Several brands sell the same pool cleaner, and this small piece gives each its own colour where it shows from the poolside. It closes a 24 mm round hole in a flat 3 mm spoke of the bumper. Around the hole there is a free circle of 44 mm on the upper face, and the underside is open. It is fitted by thumb at the end of the line, with no tool or glue, and must stay put when the bumper rubs along walls or is grabbed; hose and leaves shouldn't catch on it. It sits in sun and chlorinated water. Plan for 50,000 a year, split over colours.

Colour is the whole job, so the piece is small, moulded in UV-stabilised PP and quick to change over. A round dome, 34 mm across and 6 mm high, covers the hole's edge by 5 mm and gives a hose nothing to hook on. It is hollow beneath, with a 2.5 mm wall in the middle, but the ring round the hollow is solid and up to 4.5 mm thick, so as drawn the face that shows is likely to have sink marks there. Before the mould is made, the dome must come down from 6 to 4 mm and its upright edge from 2 to 1 mm, with the hollow lowered to match; that leaves at most 2.9 mm above the prongs.

Four prongs, 4.5 mm wide, stand in the hole with 0.05 mm of clearance. Their barbs overlap the underside by 0.4 mm and leave 0.25 mm of play on the 3 mm spoke. The tips slope inwards to lead them in.

The prongs are short and therefore stiff. I estimate a push of 40 to 70 N, at the upper end of what a thumb does all day, so this needs a test. Two jaws in the mould form the groove behind the barbs.

The model, in build123d:

```python
"""Button. Domed button in the rear spoke; its prongs snap through under a thumb."""

from build123d import *

WALL = 2.5
SPOKE_T = 3
BUTTON_D = 34
BUTTON_H = 6
BUTTON_HOLE, BUTTON_GRIP = 24, 3.25
BUTTON_PRONGS, BUTTON_PRONG_W = 4, 4.5

r, stem = BUTTON_D / 2, BUTTON_HOLE / 2 - 0.05
with BuildPart() as button:
    with BuildSketch(Plane.XZ):
        with BuildLine():
            Polyline((r, 2), (r, 0), (stem, 0), (stem, -BUTTON_GRIP), (stem + 0.45, -BUTTON_GRIP), (stem + 0.45, -BUTTON_GRIP - 0.5),
                     (stem - 0.5, -SPOKE_T - 3), (stem - 1.3, -SPOKE_T - 3), (stem - 1.5, BUTTON_H - 4))
            TangentArc((0, BUTTON_H - WALL), (stem - 1.5, BUTTON_H - 4), tangent=(1, 0))
            Line((0, BUTTON_H - WALL), (0, BUTTON_H))
            TangentArc((0, BUTTON_H), (r, 2), tangent=(1, 0))
        make_face()
    revolve(axis=Axis.Z)
    with BuildSketch():  # gaps that part the stem into prongs
        Circle(stem + 1)
        with PolarLocations(0, BUTTON_PRONGS):
            Rectangle(r, BUTTON_PRONG_W, align=(Align.MIN, Align.CENTER), mode=Mode.SUBTRACT)
    extrude(amount=-SPOKE_T - 4, taper=-1, mode=Mode.SUBTRACT)

result = button.part
```
